Design the opening half of the box round a robot's wire feeder, which a welder lifts to thread wire and which keeps spatter and drips off the rolls. Heights count from the box's underside, lengths from its front end. Two fixed end walls, with outer faces 260 mm apart, are 175 mm wide and 200.5 mm high, and their top corners are cut off by 24 mm at 45°. The lid covers one side and its half of the top; the fixed half stops 1 mm short of the middle on its own side. Two steel hinges, 64 mm long, lie along the middle of the top, centred at 50 and 197 mm, with their pins 206.5 mm up. A snap-in latch needs an opening 22 mm long and 36 mm high, centred at 133 mm and 34 mm up. The box rides on a moving arm. 300 a year.

This is a shell that has to be light and stiff, and it must survive spatter, which would mark a plastic one. I cut it from 1.5 mm DC01 sheet and bend it twice by 45°, so that it follows the end walls' cut corners. The side is 177 mm high, the bevel takes 24 mm each way, and the top runs 63 mm towards the middle. The two bends stiffen it along its length, and it weighs about 0.27 × 0.26 × 0.0015 × 7850 = 0.8 kg.

The inside lies 88 mm from the middle and 201 mm up, 0.5 mm clear of the end walls, so the lid shuts without scraping. Its top edge stops 1 mm short of the middle, which leaves a 2 mm gap to the fixed half under the hinge pins. Left bare, this gap is open wherever no hinge covers it, over 260 − 2 × 64 = 132 mm, and lets drips and spatter into the box. So I cover it with strips of 1.5 mm silicone rubber, 30 mm wide and 18, 83 and 31 mm long. After painting, 9 mm of their width is glued along the lid's top edge; the rest crosses the gap, laps 19 mm over the fixed half and bends as the lid lifts. With the lid folded right back, the two tops lie 2 × (206.5 − 202.5) = 8 mm apart, and the strip's turn between them takes about π × 6.5 / 2 = 10 mm of its free 21 mm. A lap of only 9 mm could slip off the fixed half's edge there, and be caught in the gap as the lid shuts. The latch's opening is cut with the blank. The steel hinges can be welded straight to the top, and painting comes after that.

The part in FreeCAD (millimetres):

```python
"""Feeder lid, on the box's -y side. The box's front end lies at x = -77, its middle on y = 0 and its underside on z = 0.
CASE_TOP and LATCH count heights from the arm's elbow axis, 218 mm below the underside."""

import math

import FreeCAD as App
import Part
from FreeCAD import Vector

CASE_TOP = 218
FEED_X = (-77, 183)
FEED_HALF = 88
FEED_H = 201
FEED_BEVEL = 24
SHEET = 1.5
LATCH = (56, 256)
LATCH_SIZE = (26, 42)

# The section of a bent sheet: its inner face, then its outer face; the inner radius is one thickness.
# Silicone strips, glued along the top edge after painting, cover the gap to the fixed half beside the hinges
SHELL_SECTION = [
    Vector(FEED_X[0], -FEED_HALF, 0),
    Vector(FEED_X[0], -FEED_HALF, FEED_H - FEED_BEVEL),
    Vector(FEED_X[0], -FEED_HALF + FEED_BEVEL, FEED_H),
    Vector(FEED_X[0], -1, FEED_H),
]
mitre = SHEET * math.tan(math.radians(45 / 2))
outer = [
    SHELL_SECTION[0] + Vector(0, -SHEET, 0),
    SHELL_SECTION[1] + Vector(0, -SHEET, mitre),
    SHELL_SECTION[2] + Vector(0, -mitre, SHEET),
    SHELL_SECTION[3] + Vector(0, 0, SHEET),
]


def feeder_shell():
    length = Vector(FEED_X[1] - FEED_X[0], 0, 0)
    points = SHELL_SECTION + outer[::-1]
    shell = Part.Face(Part.makePolygon(points + points[:1])).extrude(length)
    for side, radius in ((SHELL_SECTION, SHEET), (outer, 2 * SHEET)):
        middles = [p + length * 0.5 for p in side[1:-1]]
        bends = [e for e in shell.Edges if any(e.CenterOfMass.distanceToPoint(m) < 0.01 for m in middles)]
        shell = shell.makeFillet(radius, bends)
    return shell


LATCH_HOLE = (LATCH_SIZE[0] - 4, LATCH_SIZE[1] - 6)
AT_LATCH = Vector(LATCH[0], -FEED_HALF - SHEET, LATCH[1] - 4 - CASE_TOP)

latch_hole = Part.makeBox(
    LATCH_HOLE[0], 4, LATCH_HOLE[1],
    AT_LATCH + Vector(-LATCH_HOLE[0] / 2, -1, -LATCH_HOLE[1] / 2),
)
lid = feeder_shell().cut(latch_hole)

result = lid
Part.show(result)
```
